An optical read head has to stand on a circuit board in a robot joint, with its underside exactly 4.0 mm above the board. Please design what goes between.

The head is 10 × 20 mm and is held by two M2 screws from above, 14 mm apart, which reach 3 mm past its underside. The board is 1.6 mm thick. Take the middle between the head's screws as datum. The board has a 2.2 mm hole there for an M2 × 5 screw from below, and two 1.6 mm locating holes, 4 mm to each side on the same line as the head's screws. Nothing may stand out under the board at the locating holes.

The head gets adjusted and replaced in service, so its threads must last. Loads are only vibration. Stay within the head's outline. We need 18,000 a year.

Small, the same every time, and 18,000 a year: that suits zinc die casting. It gives the height and the pegs in one shot and takes real M2 threads, which plastic would lose after a few repairs.

The body is a bar 5 × 19 mm and 4.0 mm high, inside the head's outline, with 1.5° of draft so that it leaves the die.

Two pegs under it, 8 mm apart, fit the board's 1.6 mm holes. They are 1.5 mm thick at the root and taper slightly. At 1.3 mm long they end inside the 1.6 mm board. They fix position and angle, so one screw in the middle is enough to hold the bracket.

Three M2 threads go right through the bar: the middle one for the screw from below, which gets 3.4 mm of thread, and the outer two for the head. They are tapped after casting, with about 1.4 mm of metal beside them.

CAD program (FreeCAD, mm):

```python
"""Encoder bracket. Two pegs locate it in the drive board, and a screw from below holds it; the outer threads take the read head."""

import math

import FreeCAD as App
import Part
from FreeCAD import Vector

HEAD_SCREWS = 14
BRACKET = 4
BRACKET_FOOT = (5, 19)
PEG_D = 1.5
PEG_LONG = 1.3
PEGS = 8


def pair(apart, z=0):
    return [Vector(0, way * apart / 2, z) for way in (-1, 1)]


def rounded_rectangle(width, length, radius, z):
    x = width / 2 - radius
    y = length / 2 - radius
    centres = [Vector(x, y, z), Vector(-x, y, z), Vector(-x, -y, z), Vector(x, -y, z)]
    outward = [Vector(0, radius, 0), Vector(-radius, 0, 0), Vector(0, -radius, 0), Vector(radius, 0, 0)]
    edges = []
    for i in range(4):
        edges.append(Part.makeCircle(radius, centres[i], Vector(0, 0, 1), 90 * i, 90 * (i + 1)))
        edges.append(Part.makeLine(centres[i] + outward[i], centres[(i + 1) % 4] + outward[i]))
    return Part.Wire(edges)


def bracket_casting():
    width, length = BRACKET_FOOT
    inset = BRACKET * math.tan(math.radians(1.5))
    foot = rounded_rectangle(width, length, 1, 0)
    top = rounded_rectangle(width - 2 * inset, length - 2 * inset, 1 - inset, BRACKET)
    body = Part.makeLoft([foot, top], True, True)
    pegs = [Part.makeCone(PEG_D / 2 - 0.1, PEG_D / 2, PEG_LONG, at) for at in pair(PEGS, -PEG_LONG)]
    return body.multiFuse(pegs).removeSplitter()


BRACKET_THREADS = [Vector(0, 0, -1), *pair(HEAD_SCREWS, -1)]

bracket = bracket_casting()
for at in BRACKET_THREADS:
    bracket = bracket.cut(Part.makeCylinder(1, BRACKET + 2, at))

result = bracket
Part.show(result)
```
